This part fixes a sideways outrigger arm to the main beam of a hand-pushed cart. A castor near the arm's end keeps the cart upright.

Interfaces, measured from the corner where the beam's side meets the arm's front face:
- Beam side: a slot for M6 nuts runs forward from the corner.
- Arm: 30 mm high, butting squarely on the beam. A slot for M6 nuts in its front face runs outward. Both slots are at the arm's mid-height.
- An electronics box stands 11 mm off the beam's side, everywhere more than 38 mm forward of the corner. Screw heads must clear it.

Loads at the castor, up to 187 mm from the beam: 80 N upward, or 150 N rearward if the castor is blocked. The rearward load can act as low as the road, 192 mm below the slots.

Outdoor use; 30 a year.

Two faces at right angles with a slot in each call for a plain angle. At 30 a year it is sawn from S355 steel angle, drilled and then zinc-plated, with no milling. The piece is 30 mm long, to match the arm's height, with legs of 50 mm.

Each leg has two 6.6 mm holes, 18 and 40 mm from the corner. Two screws a leg keep it from pivoting in its slot. The outer screw on the beam lies beside the electronics box. A 6 mm leg and a 3.3 mm button head come to 9.3 mm, inside the 11 mm available.

The blocked castor governs. At the arm leg's first hole, 150 N x 169 mm = 25 N m acts on 23.4 x 6 mm of metal, about 180 MPa if the bracket carries it alone. That alone is near the yield of 6063-T6.

The same force at road level also twists the leg, by 150 N x 192 mm = 29 N m. On the same metal, reckoned as a plain strip, this is about 120 MPa of shear. Bending and twist together come to sqrt(180² + 3 x 120²), about 275 MPa. The arm's butted end takes a share of the bending, but hardly any of the twist.

In 6063-T6, with a yield of at least 170 MPa, the bracket would be too weak by about 100 MPa. It is therefore of S355 steel angle, 50 x 50 x 6 mm, whose yield of 355 MPa leaves about 80 MPa in hand. A proof load has to confirm it.

In steel the bracket weighs about 0.13 kg, three times as much as in aluminium. The angle's rolled root radius of 7 mm ends 13 mm from the corner, about where the heads of the inner screws begin, so they still sit flat.

The part in build123d (millimetres):

```python
"""Arm bracket."""

from collections import namedtuple
from build123d import *

UP = (0, 0, 1)
DOWN = (0, 0, -1)
AFT = (0, 1, 0)
PLUS_X = (1, 0, 0)
LOW = (Align.CENTER, Align.CENTER, Align.MIN)
CLEAR = {2.5: 2.9, 3: 3.4, 4: 4.5, 5: 5.5, 6: 6.6, 8: 9}
ARM_H = 30
BRACKET_LEG, BRACKET_T, BRACKET_SCREWS = 50, 6, (18, 40)  # S355 steel angle, zinc-plated after drilling; its rolled radii aren't drawn
Bore = namedtuple("Bore", "at along d depth tap tap_depth sink ream", defaults=(0, 0, 0, False))


def plain(d, depth, places, along=DOWN, sink=0, ream=False):
    return [Bore(at, along, d, depth, sink=sink, ream=ream) for at in places]


def drill(holes):
    """Cuts a table of holes into the part that is being built."""
    for hole in holes:
        with Locations(facing(hole.at, hole.along)):
            Cylinder(hole.d / 2, hole.depth, align=LOW, mode=Mode.SUBTRACT)
            if hole.tap:
                Cylinder(hole.tap / 2, hole.tap_depth, align=LOW, mode=Mode.SUBTRACT)
            if hole.sink:
                Cone(hole.sink / 2, hole.d / 2, (hole.sink - hole.d) / 2, align=LOW, mode=Mode.SUBTRACT)


def facing(at, way=UP):
    return Location(Plane(tuple(at), z_dir=way))


BRACKET_HOLES = plain(CLEAR[6], BRACKET_T, [(s, 0, 0) for s in BRACKET_SCREWS], AFT) + plain(CLEAR[6], BRACKET_T, [(0, s, 0) for s in BRACKET_SCREWS], PLUS_X)

with BuildPart() as bracket:
    with BuildSketch():
        Rectangle(BRACKET_LEG, BRACKET_T, align=Align.MIN)
        Rectangle(BRACKET_T, BRACKET_LEG, align=Align.MIN)
    extrude(amount=ARM_H / 2, both=True)
    drill(BRACKET_HOLES)

result = bracket.part
```
